- Passes 1 A at 20 V from a dock's sprung contact to a lead inside a household robot.
- Two per robot, 600,000 a year.
- Datum: middle of the contact's outer face, depth measured inward.
- Sits in a window 19.2 mm long and 5.06 mm high, in a plastic strip 2.1 mm thick. The window's ends slant by 16.3°, which leaves 18.5 mm clear straight through. The strip's outer surface lies 0.3 mm behind the datum and curves away at a radius of 176.5 mm.
- The lead is soldered on behind the strip. There is at least 8 mm of depth, but from 1.2 mm above the datum upward a cover's rim leaves only 2.85 mm.
- The dock presses with up to 5 N and wipes the face at every docking.
- Damp air and floor dust; the face must stay conductive.

Brass C260 folds well, conducts and solders, and at 600,000 a year a progressive die makes the piece in one pass. The sheet is 0.4 mm thick. Nickel, 4 µm, keeps the wiped face from tarnishing.

The shape is a channel, 18 mm long and 5 mm high. The window leaves only 5.06 - 5 = 0.06 mm in height, less than the bends vary, so the die must be set for 4.9 to 5 mm and nothing above; the glue fills the rest. Its two legs stiffen the thin face and give the glue a surface in the window. The upper leg is 2.4 mm deep, which leaves 2.85 - 2.4 = 0.45 mm to the cover's rim. A leg of 2.8 mm would leave only 0.05 mm. The bend alone varies by about 0.1 mm and the mouldings by more, so on many robots the rim would strike it. The strip's back lies 0.3 + 2.1 = 2.4 mm behind the face, and about 0.2 mm deeper at the ends because of the curve, so the shorter leg ends level with it in the middle. Behind the bend it still gives the glue 2.4 - 0.8 = 1.6 mm. The other leg runs on to 6.5 mm and is the solder tag, which saves a separate terminal.

The bends have an inside radius of one sheet thickness. Outside, that rounds the long edges to 0.8 mm, so the dock's contacts slide on over them without catching.

The short ends are rounded too. The face is flat and the strip curves away, so its ends stand 0.3 + 0.23 = 0.53 mm proud. A robot that lines itself up on the floor can bring the dock's contacts on over them. Bare sheared edges might catch there, and could scratch a finger. So each end of the face has a tab 3.4 mm wide, bent inward with the same radii to a depth of 2 mm. Its rounding is 0.8 mm deep, more than the 0.53 mm that stands proud, and its own sheared end lies down in the window.

The legs stop 1 mm short of each end, which keeps the bends apart and leaves a notch of 1 x 0.8 mm at each corner. Short sheared edges remain in these notches. The die's punches cut from the outer side, so that the burrs lie inside, and the glue closes the notches against dust.

The part in FreeCAD (millimetres):

```python
"""Charging contact. A channel whose long leg is the solder tag, with a tab bent inward at each end; its face lies at z = 0."""

import math
import FreeCAD as App
import Part
from FreeCAD import Vector

CONTACT_L = 18
CONTACT_H = 5
CONTACT_T = 0.4
FRONT = App.Rotation(Vector(1, 0, 0), 90)  # sketch in x and z, drawn toward -y
SIDE = App.Rotation(Vector(1, 1, 1), 120)  # sketch in y and z, drawn toward +x


def draw(face, start, end, on):
    """The face at start, drawn to end."""
    solid = face.extrude(Vector(0, 0, end - start))
    solid.Placement = App.Placement(on.multVec(Vector(0, 0, start)), on)
    return solid


CONTACT_LEGS = (2.4, 6.5)  # the upper one clears the cover's rim
END_TAB, LEG_SETBACK = 2, 1  # depth of the tabs that round the face's ends; the legs stop so far short of these ends


def channel(width, first, last):
    """The section of a face of that width, with a leg of the given depth along each side."""
    t, h = CONTACT_T, width / 2
    bend = h - 2 * t  # the inner and outer rounds share their centres

    def line(x1, y1, x2, y2):
        return Part.makeLine(Vector(x1, y1, 0), Vector(x2, y2, 0))

    def arc(side, radius, start, end):
        points = []
        for angle in (start, (start + end) / 2, end):
            a = math.radians(angle)
            points.append(Vector(side * bend + radius * math.cos(a), 2 * t + radius * math.sin(a), 0))
        return Part.Arc(*points).toShape()

    return Part.Face(Part.Wire([
        line(-h, first, -h, 2 * t),
        arc(-1, 2 * t, 180, 270),
        line(-bend, 0, bend, 0),
        arc(1, 2 * t, 270, 360),
        line(h, 2 * t, h, last),
        line(h, last, h - t, last),
        line(h - t, last, h - t, 2 * t),
        arc(1, t, 360, 270),
        line(bend, t, -bend, t),
        arc(-1, t, 270, 180),
        line(t - h, 2 * t, t - h, first),
        line(t - h, first, -h, first),
    ]))


upper, lower = CONTACT_LEGS
leg_end = CONTACT_L / 2 - LEG_SETBACK
tab_side = CONTACT_H / 2 - 2 * CONTACT_T  # the tabs are as wide as the face is flat
legs = draw(channel(CONTACT_H, lower, upper), -leg_end, leg_end, SIDE)
tabs = draw(channel(CONTACT_L, END_TAB, END_TAB), -tab_side, tab_side, FRONT)

result = legs.fuse(tabs).removeSplitter()
Part.show(result)
```
